In an ion pump, sixty thin 304L tubes, 16 mm across and 25 mm long, form one anode of 0.29 kg: they lie close packed in seven columns at 13.86 mm pitch, nine and eight tubes high in turn, with nine in the outer columns. This part holds the pack together and carries it at up to 7 kV on four ceramic insulators, two above and two below, 27.7 mm either side of the pack's middle column, whose 4.6 mm spigots reach 2.5 mm beyond their seats; on the chamber side it also takes a 10 mm wide connecting tab. Earthed plates stand 8.5 mm from both ends of the tubes, and the part works in ultra-high vacuum, is baked at 400 °C, and is needed 1,200 times a year.

The pack needs flat seats above and below and a place for the tab at one side, and a U gives all three in one piece. It is laser cut from 1.5 mm 304L, folded, and spot welded to the tubes.

Inside it measures 144 mm, exactly nine tubes, so every column of nine touches both legs and the first column lies along the web. The legs are 97 mm long. They pass the centreline of the last column by 4.4 mm, enough to weld its end tubes too.

The strap is 16 mm wide, 4.5 mm short of the tubes at each side. Its edges are then 13 mm from the earthed plates, and the discharge stays with the tubes, which are 8.5 mm away.

The four 5 mm holes lie over columns of eight. There the missing half tube leaves 8 mm of free height, and the spigots, which stand 1 mm through the sheet, touch nothing.

The part in CadQuery (millimetres):

```python
"""Anode strap, drawn lying on its web: in the pump x is upright, and z points away from the chamber."""

from math import radians, cos
import cadquery as cq

CELL_D = 16
COLUMNS = 7
ROWS = 9
COLUMN_PITCH = CELL_D * cos(radians(30))
SHEET_T = 1.5
STRAP_W, STRAP_LEG, STRAP_H = 16, 97, ROWS * CELL_D + 2 * SHEET_T
STRAP_Y = ((COLUMNS - 1) * COLUMN_PITCH + CELL_D) / 2 + SHEET_T
INSULATOR_PITCH = 4 * COLUMN_PITCH
SPIGOT_HOLE = 5


def channel(width, leg, length, t, r):
    """Sheet folded to a U along y, its web on z = 0."""
    inside = (
        cq.Workplane("XY", origin=(0, 0, t))
        .box(width - 2 * t, length, leg - t, centered=(True, True, False))
        .faces("<Z").edges("|Y").fillet(r)
    )
    return (
        cq.Workplane("XY")
        .box(width, length, leg, centered=(True, True, False))
        .faces("<Z").edges("|Y").fillet(r + t)
        .cut(inside)
    )


spigot_holes = (
    cq.Workplane("YZ", origin=(0, 0, STRAP_Y))
    .rarray(1, INSULATOR_PITCH, 1, 2)
    .circle(SPIGOT_HOLE / 2)
    .extrude(STRAP_H, both=True)
)

result = channel(STRAP_H, STRAP_LEG, STRAP_W, SHEET_T, SHEET_T).cut(spigot_holes)
```
